A small belt pulley drives a strain wave reducer in a robot finger, and this shaft joins the two. Measure from the outer face of the reducer's wave generator.

- Inward: the wave generator's bore is 2 mm across and 5.8 long, with a flat 0.81 mm from the axis. The shaft must draw out by hand when the belt is changed.
- Outward: the pulley is 2.1 mm long with a 2 mm bore, and begins at 0.8 mm.
- A ball bearing, 2 × 5 × 1.5 mm, follows directly behind the pulley and sits in a removable plate.
- Pulley and bearing must stay fast on the shaft. Fitting them must put no force on the reducer.
- Torque: 0.011 Nm at most, at up to 2,880 rpm. The belt pulls 2 N.
- Ten to a hand, 200 a year.

Load doesn't size this shaft: 0.011 Nm in 2 mm is about 7 MPa. The fits do. It is turned from stainless steel 303, its seats ground and its flat milled, and is 9.9 mm long.

The pulley and the bearing are pressed on away from the reducer, against a collar 2.8 mm across and 0.8 long. The collar takes the pressing force and also sets the pulley's distance from the reducer.

The diameter steps down in the order of fitting. The pulley's seat is 2.012 mm, a light press. The bearing's, at the outer end, is 2.005, so the pulley passes over it with little force. The inner end is 1.99 mm and slips 5.5 mm into the wave generator, with a flat 0.8 mm from the axis to carry the torque. Shaft, pulley and bearing so come out together. The ends are chamfered by 0.2 mm.

CAD program (CadQuery, mm):

```python
"""Input shaft."""

import cadquery as cq

REDUCER_PILOT_L = 0.8
SHAFT_D, SHAFT_FLAT = 2, 0.8  # motor and reducer input
CAM_SEAT, SHAFT_COLLAR = 5.5, 2.8  # the input shaft slips into the wave generator up to its collar
LIGHT_PRESS, BEARING_FIT = 0.012, 0.005  # all pressed seats but the bearings' also get retaining compound
SLIP = 0.01
BEARINGS = {"F682": (2, 5, 1.5)}  # bore, outside, width
FAST_WIDTH = 2
PULLEY_GAP, PULLEY_HUB = 0.2, 0.1
CORE = 7.4
REDUCER_X = -6


def input_profile(collar, edge=0.2):
    """Below z = 0 it slips into the wave generator. Beyond the collar, the pulley and an F682 bearing are pressed on."""
    cam, seat, journal = (SHAFT_D - SLIP) / 2, (SHAFT_D + LIGHT_PRESS) / 2, (SHAFT_D + BEARING_FIT) / 2
    bearing = collar + INPUT_PULLEY_L
    end = bearing + BEARINGS["F682"][2]
    return [
        (0, -CAM_SEAT),
        (cam - edge, -CAM_SEAT),
        (cam, edge - CAM_SEAT),
        (cam, 0),
        (SHAFT_COLLAR / 2, 0),
        (SHAFT_COLLAR / 2, collar),
        (seat, collar),
        (seat, bearing - 0.2),
        (journal, bearing),
        (journal, end - edge),
        (journal - edge, end),
        (0, end),
    ]


INPUT_PULLEY_L = FAST_WIDTH + PULLEY_HUB

shaft = (
    cq.Workplane("XZ")
    .polyline(input_profile(CORE + PULLEY_GAP + REDUCER_X - REDUCER_PILOT_L))
    .close()
    .revolve(360, (0, 0), (0, 1))
)
flat = cq.Workplane("XY", origin=(SHAFT_FLAT, 0, -CAM_SEAT)).box(3, 6, CAM_SEAT, centered=(False, True, False))

result = shaft.cut(flat)
```
